- Job: holds all the glass and the iris of a 135 mm lens in line. 10,000 a year, -10 to 50 °C.
- Datum: front face of the carrying tube, z = 0, forward positive.
- Carrying tube: 31.4 mm bore; a 2 mm pin at radius 17.7, 180°, stands out 2 mm. A clamping tube, M31 x 0.5 inside from z = -23 to -14, pulls the cell back.
- Rear glass: 25 mm, front radius 104 mm, vertex z = -19. Doublet: 37 mm, rear flat at z = 13.5. Front glass: 37 mm, vertex z = 40. Threaded retainers, M26 and M38 x 0.5.
- Iris: 34 mm pack, z = 5.3 to 11.8, held by a 0.6 mm circlip and an M1.6 screw at z = 6.4, 180°. Its 2.5 mm drive screw sweeps 90 to 165.5° at z = 10.
- Outside: sleeve, 39.6 mm bore, to z = 4.9; turning ring, 41 mm bore, to 36.2; collar, 41 mm bore, seating at 40.2. M2 cone screws at z = 2.6 and 38.8, at 0, 120 and 240°.
- Rings twist it with 2 N m.

One piece centres all the glass, so no joint between the glasses can put them out of line. It is turned from 6061-T6 aluminium and anodised black.

The glass bores are 0.05 mm over size. At -10 °C aluminium closes on a 37 mm glass by about 0.018 mm, so it stays free. A cone seats the rear glass on its polished face; a flat shoulder takes the doublet. Between them, 45 flare grooves line the 23 mm bore.

Behind the shoulder at z = 0, a 31.36 mm spigot centres the cell and an M31 thread takes the clamping tube. A slot 2.1 mm wide fits over the pin.

The iris drops into a 34 mm bore with a groove for the circlip. The arc slot is 2.9 mm wide and runs 1.5° past the drive screw's travel at both ends, so the screw never strikes it.

Outside, at 40.94 mm, the turning ring runs on two lands beside a waist 20 mm long. Conical dimples take the set screws. They sit 0.1 mm off the screws' centres, which draws sleeve and collar home.

CAD program (FreeCAD, mm):

```python
"""Lens cell.

z = 0 lies 40 mm behind the brief's datum: the carrying tube's front face is at z = 40 here (TUBE_FRONT).
"""

import FreeCAD as App
import Part
from FreeCAD import Vector
from math import asin, atan2, cos, degrees, dist, radians, sin, sqrt

SLIDE, RUN, SLIP = 0.1, 0.06, 0.04  # taken off the shaft of a short slide, of a running fit and of a register
EDGE, SMALL_EDGE = 0.3, 0.2
RELIEF_DEPTH = 0.4
M1_6 = 1.6
PIN_D = 2
HEAD_SCREWS = (0, 120, 240)
UNDERSIDE = 180
DIMPLE = 0.8
DRAW = 0.1
TUBE_FRONT = 40
BAFFLE_THREAD = 31
SPIGOT_D = 31.4
HEAD_PIN_R, HEAD_PIN_OUT, HEAD_SLOT_W = 17.7, 2, PIN_D + SLIDE  # a pin in the carrying tube keys the cell to it
DOUBLET_FACES = ((23.2, 57.5), (31.6, 75))  # biconvex crown BK7 (1.51680, 64.2), 14 thick, cemented at R800 to biconcave flint BASF2 (1.66446, 36.0)
REAR_FACES = ((263, 18.5), (104, 21))  # flint SF10, n = 1.72825, V = 28.4
GLASS_D = 37
DOUBLET_CLEAR = 26
REAR_GLASS_D = 25
REAR_CLEAR = 23
GLASS_PLAY = 0.05
CELL_REAR, CELL_FRONT = 15, 80.2
CELL_NOSE_D, CELL_THREAD_REAR, CELL_THREAD_END, SPIGOT_REAR = 30.3, 19.5, 25, 27
CELL_D, SLEEVE_SEAT_D, SLEEVE_SEAT_FRONT, SLEEVE_SCREW_Z = 41, 39.6, 44.9, 42.6
WAIST_D, WAIST_REAR, WAIST_L = 40.5, 53, 20  # the turning ring runs on the two lands beside the waist
FRONT_THREAD, FRONT_THREAD_END, REAR_THREAD, REAR_THREAD_END = 38, 76, 26, 18.6
FLARE_PITCH = 0.5
CELL_FLARE = (REAR_CLEAR, 22, 45)
F_NUMBERS = (4, 5.6, 8, 11, 16, 22)
BLADE_W = 5.5
BLADE_SPAN = 142
OPEN_D = 21
IRIS_BORE = 34
IRIS_FLOOR = 45.3
SEAT_T = 2
CHAMBER_H = 0.9
CONTROL_T = 3.6
CLIP_GROOVE_D, CLIP_GROOVE_W = 35, 0.7
DRIVE_ANGLE = 90
DRIVE_D = 2.5
OVERRUN = 1.5
PIVOT_R = (OPEN_D + BLADE_W) / 2
SEAT_SCREW_Z = IRIS_FLOOR + SEAT_T / 2 + DRAW
CONTROL_REAR = IRIS_FLOOR + SEAT_T + CHAMBER_H
CLIP_GROOVE = CONTROL_REAR + CONTROL_T + 0.05
DRIVE_Z = CONTROL_REAR + CONTROL_T / 2
ARC_SLOT_W = DRIVE_D + 0.4  # the cell's slot only lets the drive screw pass, and does not guide it
GRUB_Z = 78.8


def iris_turn(f_number):
    """How far the drive screw sweeps from full opening to this f-number, to half a degree."""
    swing = 2 * asin(OPEN_D * (1 - F_NUMBERS[0] / f_number) / 4 / PIVOT_R)
    chord, lean = 2 * sin(radians(BLADE_SPAN / 2)), radians(90 - BLADE_SPAN / 2) - swing
    return round(2 * (degrees(atan2(chord * sin(lean), 1 - chord * cos(lean))) % 360 - BLADE_SPAN)) / 2


IRIS_TURN = iris_turn(F_NUMBERS[-1])  # 75.5, for an opening of 21 down to 3.8
DRIVE_SLOT_ENDS = (DRIVE_ANGLE - OVERRUN, DRIVE_ANGLE + IRIS_TURN + OVERRUN)


def turned(shape, angle):
    """The shape turned about the cell's axis."""
    return shape.rotated(Vector(0, 0, 0), Vector(0, 0, 1), angle)


def contour(*points):
    """The corners of a contour, with each chamfer as two points."""
    ends, corners = [(0, points[0][1]), *points, (0, points[-1][1])], []
    for before, (d, z, *size), after in zip(ends, points, ends[2:]):
        for other in (before, after) if size else ():
            share = size[0] / dist((d / 2, z), (other[0] / 2, other[1]))
            corners.append((round(d + (other[0] - d) * share, 3), round(z + (other[1] - z) * share, 3)))
        corners += [] if size else [(d, z)]
    return corners


def groove(d, floor, rear, width):
    return [(d, rear), (floor, rear), (floor, rear + width), (d, rear + width)]


def flare(d, rear, count):
    """A row of flare grooves in a bore."""
    return [(d + k % 2 * FLARE_PITCH, rear + k * FLARE_PITCH / 2) for k in range(2 * count + 1)]


def dimples(d, z, angles):
    """The cones that take the points of set screws on diameter d."""
    cone = Part.makeCone(0, 2 * DIMPLE, 2 * DIMPLE, Vector(d / 2 - DIMPLE, 0, z), Vector(1, 0, 0))
    return [turned(cone, a) for a in angles]


def on_face(face, d):
    """z of a polished face at diameter d."""
    radius, vertex = face
    return round(vertex - radius + sqrt(radius**2 - d**2 / 4), 2)


def seat(face, outer, inner):
    """The cone that bears on the rim of a polished face."""
    return [(outer, on_face(face, outer)), (inner, on_face(face, inner))]


def section(outside, inside):
    """Half the section of a turned piece."""
    points = [Vector(d / 2, 0, z) for d, z in [*outside, *inside[::-1]]]
    return Part.Face(Part.makePolygon([*points, points[0]]))


def notch(floor, end, width):
    """The outline of a slot that comes from the rear, with the centre of its round end at z = end."""
    rear = end - 4 * width
    left, right = Vector(floor, -width / 2, end), Vector(floor, width / 2, end)
    sides = Part.makePolygon([left, Vector(floor, -width / 2, rear), Vector(floor, width / 2, rear), right])
    arc = Part.Arc(right, Vector(floor, 0, end + width / 2), left).toShape()
    return Part.Face(Part.Wire([*sides.Edges, arc]))


def drill(angle, z, d):
    """A radial hole through the cell's wall."""
    return turned(Part.makeCylinder(d / 2, CELL_WALL + 0.5, Vector(CELL_D / 2, 0, z), Vector(-1, 0, 0)), angle)


BAFFLE_RELIEF = (BAFFLE_THREAD - 2 * RELIEF_DEPTH, CELL_THREAD_END, SPIGOT_REAR - CELL_THREAD_END)
WAIST = (WAIST_D, WAIST_REAR, WAIST_L)
REAR_SEAT, DOUBLET_SEAT = seat(REAR_FACES[1], REAR_GLASS_D + GLASS_PLAY, REAR_CLEAR), on_face(DOUBLET_FACES[0], DOUBLET_CLEAR)
CELL = (contour((CELL_NOSE_D, CELL_REAR, SMALL_EDGE), (CELL_NOSE_D, CELL_THREAD_REAR), (BAFFLE_THREAD, CELL_THREAD_REAR + RELIEF_DEPTH),
                *groove(BAFFLE_THREAD, *BAFFLE_RELIEF), (SPIGOT_D - SLIP, SPIGOT_REAR + RELIEF_DEPTH), (SPIGOT_D - SLIP, TUBE_FRONT),
                (SLEEVE_SEAT_D - SLIP, TUBE_FRONT, EDGE), (SLEEVE_SEAT_D - SLIP, SLEEVE_SEAT_FRONT),
                (CELL_D - RUN, SLEEVE_SEAT_FRONT), *groove(CELL_D - RUN, *WAIST), (CELL_D - RUN, CELL_FRONT, EDGE)),
        [(REAR_THREAD, CELL_REAR), (REAR_THREAD, REAR_THREAD_END), (REAR_GLASS_D + GLASS_PLAY, REAR_THREAD_END), *REAR_SEAT,
         *flare(*CELL_FLARE), (REAR_CLEAR, IRIS_FLOOR), (IRIS_BORE, IRIS_FLOOR), *groove(IRIS_BORE, CLIP_GROOVE_D, CLIP_GROOVE, CLIP_GROOVE_W),
         (IRIS_BORE, DOUBLET_SEAT), (GLASS_D + GLASS_PLAY, DOUBLET_SEAT), (GLASS_D + GLASS_PLAY, FRONT_THREAD_END),
         (FRONT_THREAD, FRONT_THREAD_END), (FRONT_THREAD, CELL_FRONT)])
CELL_WALL = (CELL_D - IRIS_BORE) / 2
CELL_DIMPLES = ((SLEEVE_SEAT_D - SLIP, SLEEVE_SCREW_Z + DRAW), (CELL_D - RUN, GRUB_Z - DRAW))
HEAD_SLOT_FLOOR, HEAD_SLOT_END = HEAD_PIN_R - PIN_D / 2 - EDGE, TUBE_FRONT + HEAD_PIN_OUT + EDGE

cell = section(*CELL).revolve(Vector(0, 0, 0), Vector(0, 0, 1), 360)

# arc slot for the drive screw
slot_rear, slot_front = DRIVE_Z - ARC_SLOT_W / 2, DRIVE_Z + ARC_SLOT_W / 2
arc_slot = section(
    [(CELL_D + 1, slot_rear), (CELL_D + 1, slot_front)],
    [(IRIS_BORE - 1, slot_rear), (IRIS_BORE - 1, slot_front)],
).revolve(Vector(0, 0, 0), Vector(0, 0, 1), IRIS_TURN + 2 * OVERRUN)
cell = cell.cut(turned(arc_slot, DRIVE_SLOT_ENDS[0]))
for a in DRIVE_SLOT_ENDS:
    cell = cell.cut(drill(a, DRIVE_Z, ARC_SLOT_W))

cell = cell.cut(drill(UNDERSIDE, SEAT_SCREW_Z, M1_6))
head_slot = notch(HEAD_SLOT_FLOOR, HEAD_SLOT_END, HEAD_SLOT_W).extrude(Vector(CELL_WALL + 1, 0, 0))
cell = cell.cut(turned(head_slot, UNDERSIDE))
for d, z in CELL_DIMPLES:
    for dimple in dimples(d, z, HEAD_SCREWS):
        cell = cell.cut(dimple)

result = cell.removeSplitter()
Part.show(result)
```
